Please design the axle that joins a robot's drive wheel to its gearbox. All positions run along the axle from the wheel's inboard face, in millimetres.

- Wheel, in ABS: a hexagonal recess 9.1 across flats from 0 to 3, then a 6.1 bore to 6.5.
- Wheel bearing, 6 bore: 6.5 to 11.5.
- Nylon gear, 4.94 bore: 19 to 25. It must not slip on the axle. Its hub reaches back to the bearing.
- End bearing, 4 bore: 30.5 to 33.5.

Wheel, bearings and gear have to go on from the same end. The floor's load is 17 N at 8.5. The gear passes up to 0.6 N m to the wheel, with 41 N across the axle. The wheel side gets damp. A year's need is 100,000 pieces.

At 100,000 a year, a stepped pin with a hexagonal end is a heading job: the blank is upset and trimmed with hardly any waste.

The hexagonal head, 9 mm across flats and 2.7 mm thick, drives the wheel without a key or screw. It sits 0.3 mm below the wheel's face and holds the wheel against the bearing.

The shank steps down from 6 to 5 to 4 mm, so each piece slides over the smaller steps and grips only on its own. The two bearing seats are ground to 5.996 and 3.996 mm, and 5 µm of zinc brings them to 6.006 and 4.006 mm for a light press. The 5 mm step is knurled for the gear. Plain, with 0.06 mm of press, damp nylon would grip it at about 6.6 MPa and slip at 0.2 × 6.6 × π × 5 × 6 × 2.5 = 310 N mm, half of the gear's 600. So the step has a straight knurl of 0.5 mm pitch from 19 to 25, rolled to 4.8 mm across its roots and 5.2 mm over its crests. Its 32 ridges bite 0.13 mm into the gear's bore and press on the nylon with 600 / (32 × 0.13 × 6 × 2.5) = 9.6 MPa, which it bears even when damp. The wheel and its bearing still slide over the crests.

The torque gives 16 × 600 / (π × 4.8³) = 28 MPa of shear at the knurl's roots. The gear's 41 N between bearings 23 mm apart adds about 21 MPa of bending there, and bends the 4 mm step with about 21 MPa. Soft heading steel bears both easily. The floor's load falls within the wheel bearing and hardly bends the axle. Zinc keeps off rust.

The part in CadQuery (millimetres):

```python
"""Wheel axle."""

import math
import cadquery as cq

TYRE_X = 104
CASE_IN = 124
CASE_OUT = 134.5
WHEEL_BEARING_X = 110.5

AXLE_STEPS = [(6.006, WHEEL_BEARING_X + 4.9 - TYRE_X), (5, CASE_IN + 5.5 - TYRE_X), (4.006, CASE_OUT + 3 - TYRE_X)]  # diameter, and where it ends
AXLE_HEAD, AXLE_FLATS = (0.3, 3), 9
KNURL, KNURL_D, RIDGES = (CASE_IN - 1 - TYRE_X, CASE_IN + 5 - TYRE_X), (4.8, 5.2), 32  # from, to; diameters across the roots and over the crests


def axle_shank():
    """The stepped shank's profile, from under the head to the tip."""
    (d1, z1), (d2, z2), (d3, z3) = AXLE_STEPS
    start, end = KNURL
    groove = [(d2 / 2, start), (d3 / 2, start), (d3 / 2, end), (d2 / 2, end)]  # the knurl fills it
    return [(d1 / 2, AXLE_HEAD[1]), (d1 / 2, z1 - 0.9), (d2 / 2, z1), *groove, (d2 / 2, z2), (d3 / 2, z2 + 0.9), (d3 / 2, z3 - 0.3), (d3 / 2 - 0.3, z3), (0, z3)]


def knurl():
    """Straight ridges that bite into the gear's bore."""
    points = []
    for k in range(2 * RIDGES):
        r, a = KNURL_D[k % 2] / 2, math.pi * k / RIDGES
        points.append((r * math.cos(a), r * math.sin(a)))
    start, end = KNURL
    return cq.Workplane("XY").workplane(offset=start).polyline(points).close().extrude(end - start)


head = (
    cq.Workplane("XY")
    .workplane(offset=AXLE_HEAD[0])
    .polygon(6, AXLE_FLATS / math.cos(math.pi / 6))
    .extrude(AXLE_HEAD[1] - AXLE_HEAD[0])
)
shank = (
    cq.Workplane("XZ")
    .polyline([(0, AXLE_HEAD[1]), *axle_shank()])
    .close()
    .revolve(360, (0, 0, 0), (0, 1, 0))
)
axle = head.union(shank).union(knurl())

result = axle
```
